This nut turns the pull of a motor-driven screw into the swing of a crank that folds a boat's trolling motor onto the deck. It runs on a stainless Tr 16 x 3 screw and hangs between two crank plates, 4 mm thick, with inner faces 47.4 mm apart and a 14 mm hole in each; beyond them, other plates stand 56 mm apart. Round the axis of those holes there is 18 mm of free radius. The pull is 6.8 kN in the heaviest lift and 12 kN at the drive's peak torque, while the nut swings about 94° in the plates. It works in salt spray with only grease, and 3,000 are needed a year.

A stainless screw under load in salt spray would gall in a stainless nut, so this one is phosphor bronze. The body is 30 mm round and 47 mm long, which leaves 0.2 mm to each plate. Trunnions of 13.9 mm are turned in one piece with it, and they end just inside the plates' outer faces. At 12 kN each has 6 kN / 152 mm² = 40 MPa in shear.

Two flats 24 mm apart give the screw square faces to enter. Both ends of the thread are countersunk 2 mm, which leaves 20 mm of full thread, or 6.7 turns. With about 68 mm² a turn, 6.8 kN presses the flanks with 15 MPa, which greased bronze bears at this slow speed. The trunnions are turned first and the flats milled; then the nut is held across to drill and screw-cut it.

The model, in build123d:

```python
"""Tilt nut. Its thread runs along z, its trunnions along y."""

import math
from collections import namedtuple
from build123d import *

X = Vector(1, 0, 0)
Z = Vector(0, 0, 1)
SIDES = (-1, 1)


def polar(r, angle, about=(0, 0)):
    return about[0] + r * math.cos(math.radians(angle)), about[1] + r * math.sin(math.radians(angle))


def taper(depth, angle=1):
    return abs(depth) * math.tan(math.radians(angle))


Bore = namedtuple("Bore", "kind d at way depth pitch", defaults=[None])
PITCH = {3: 0.5, 4: 0.7, 5: 0.8, 6: 1, 8: 1.25, 10: 1.5, 12: 1.5, 16: 1.5}
LEAD_IN = 0.5
SEAL_LEAD_IN, SEAL_LEAD_ANGLE = 3, 20  # where an O-ring enters its bore
PIVOT = (-140, 54)
MOTOR_EYE = (-470, 45)
CRANK_R = 46
CRANK_ANGLE = 53
NUT_AT = polar(CRANK_R, CRANK_ANGLE, PIVOT)
SCREW_REACH = math.dist(MOTOR_EYE, NUT_AT)
SCREW_LEAD = 3
NUT_BORE = 13
NUT_ROOT = 16.5
THREAD_ANGLE, THREAD_TIP = 30, 1.05
SCREW_START = 162
SCREW_THREAD_FROM = 100
PLATE_T = 4
CRANK_Y = 23.7
TRUNNION_D, NUT_D, NUT_FLAT, NUT_CHAMFER = 14, 30, 24, 2


def rod(d, at, way, length, end_d=None):
    """A cylinder or cone from a point along a direction."""
    plane = Plane(at, z_dir=way)
    return Solid.make_cylinder(d / 2, length, plane) if end_d is None else Solid.make_cone(d / 2, end_d / 2, length, plane)


def block(x0, x1, y0, y1, z0, z1):
    return Solid.make_box(abs(x1 - x0), abs(y1 - y0), abs(z1 - z0), Plane((min(x0, x1), min(y0, y1), min(z0, z1))))


def cut(*tools):
    add(list(tools), mode=Mode.SUBTRACT)


def clip(tool):
    add(tool, mode=Mode.INTERSECT)


def half_section(profile, axis=Axis.Z):
    """The face of a profile (radius, place along the axis)."""
    return Face(Wire.make_polygon([Vector(0, 0, r) + X * a if axis == Axis.X else Vector(r, 0, a) for r, a in profile]))


def turn(profile, axis=Axis.Z):
    revolve(half_section(profile, axis), axis)


def broken(profile, size=LEAD_IN):
    """A turned profile with its outer square corners chamfered; a corner with a third number takes that size."""
    spots = [Vector(p[0], p[1]) for p in profile]
    hand = sum(a.cross(b).Z for a, b in zip(spots, spots[1:] + spots[:1]))
    out = []
    for k, here in enumerate(spots):
        a, b = here - spots[k - 1], spots[(k + 1) % len(spots)] - here
        c = profile[k][2] if len(profile[k]) > 2 else size
        square = here.X and c and abs(a.dot(b)) < 1e-6 and a.cross(b).Z * hand > 0 and min(a.length, b.length) > 2 * c
        out += [here - a.normalized() * c, here + b.normalized() * c] if square else [here]
    return [(round(p.X, 3), round(p.Y, 3)) for p in out]


def core_d(d):
    return round(d - PITCH[d] + 0.01, 1)


def drilled_depth(hole):
    """How deep the drill's full diameter runs in a blind hole."""
    return hole.depth + {"blind tap": 3 * PITCH.get(hole.d, 1), "blind ream": 1.5}.get(hole.kind, 0)


def drill(holes):
    """Cuts machined holes. Threads are plain, at the major diameter; blind holes end in a 140 degree point."""
    tools = []
    for hole in holes:
        r, depth = hole.d / 2, hole.depth
        if hole.kind == "sink":
            wall = [(r, -1), (r, 0), (0, r)]
        elif hole.kind.startswith("blind"):
            core = {"blind tap": core_d(hole.d) / 2 if hole.d in PITCH else r, "blind ream": r - (0.1 if hole.d <= 13 else 0.25)}.get(hole.kind, r)
            deep = drilled_depth(hole)
            wall = [(r, -1), (r, depth), *([(core, depth), (core, deep)] if deep > depth else []), (0, deep + taper(core, 20))]
        elif hole.kind == "seat":
            wall = [(r + LEAD_IN, -1), (r + LEAD_IN, 0), (r, LEAD_IN), (r, depth), (0, depth)]
        elif hole.kind == "gland":
            mouth = r + taper(SEAL_LEAD_IN, SEAL_LEAD_ANGLE)
            wall = [(mouth, -1), (mouth, 0), (r, SEAL_LEAD_IN), (r, depth), (0, depth)]
        else:
            end = depth + (0 if hole.kind == "spot" else 0.6)
            wall = [(r, -2), (r, end), (0, end)]
        tools.append(Solid.revolve(half_section([(0, wall[0][1]), *wall]), 360, Axis.Z).moved(Plane(hole.at, z_dir=hole.way).location))
    cut(*tools)


def turned(profile, holes=(), axis=Axis.Z):
    """A plain turned piece."""
    with BuildPart() as piece:
        turn(profile, axis)
        if holes:
            drill(holes)
    return piece.part


NUT_HALF = [(NUT_D / 2, CRANK_Y - 0.2), (TRUNNION_D / 2 - 0.05, CRANK_Y - 0.2), (TRUNNION_D / 2 - 0.05, CRANK_Y + PLATE_T - 0.2), (0, CRANK_Y + PLATE_T - 0.2)]
TILT_NUT = broken([*[(r, -a) for r, a in reversed(NUT_HALF)], *NUT_HALF])


def thread_grooves(root_d, crest_d, first, turns):
    """Turns of a right-handed trapezoidal groove along z; the first starts on the +x side at the height first."""
    mouth = crest_d / 2 + math.copysign(0.2, crest_d - root_d)
    flare = THREAD_TIP / 2 + taper(mouth - root_d / 2, THREAD_ANGLE / 2)
    section = half_section([(root_d / 2, -THREAD_TIP / 2), (mouth, -flare), (mouth, flare), (root_d / 2, THREAD_TIP / 2)])
    groove = Solid.sweep(section, Wire([Edge.make_helix(SCREW_LEAD, SCREW_LEAD, root_d / 2)]), is_frenet=True)
    return [groove.moved(Location(Z * (first + k * SCREW_LEAD))) for k in range(turns)]


FIRST_GROOVE = SCREW_THREAD_FROM - 5.5
NUT_GROOVE = (FIRST_GROOVE + SCREW_START - SCREW_REACH + SCREW_LEAD / 2) % SCREW_LEAD  # from the nut's middle, so that its groove faces the screw's crest

turns = NUT_FLAT // SCREW_LEAD + 2
with BuildPart() as nut:
    add(turned(TILT_NUT).rotate(Axis.X, 90))
    clip(block(-20, 20, -40, 40, -NUT_FLAT / 2, NUT_FLAT / 2))
    cut(rod(NUT_BORE, (0, 0, -NUT_FLAT), Z, 2 * NUT_FLAT))
    for groove in thread_grooves(NUT_ROOT, NUT_BORE, NUT_GROOVE - NUT_FLAT / 2 - 2 * SCREW_LEAD, turns + 1):
        cut(groove)
    drill([Bore("sink", NUT_BORE + 2 * NUT_CHAMFER, (0, 0, s * NUT_FLAT / 2), -s * Z, NUT_CHAMFER) for s in SIDES])

result = nut.part
```
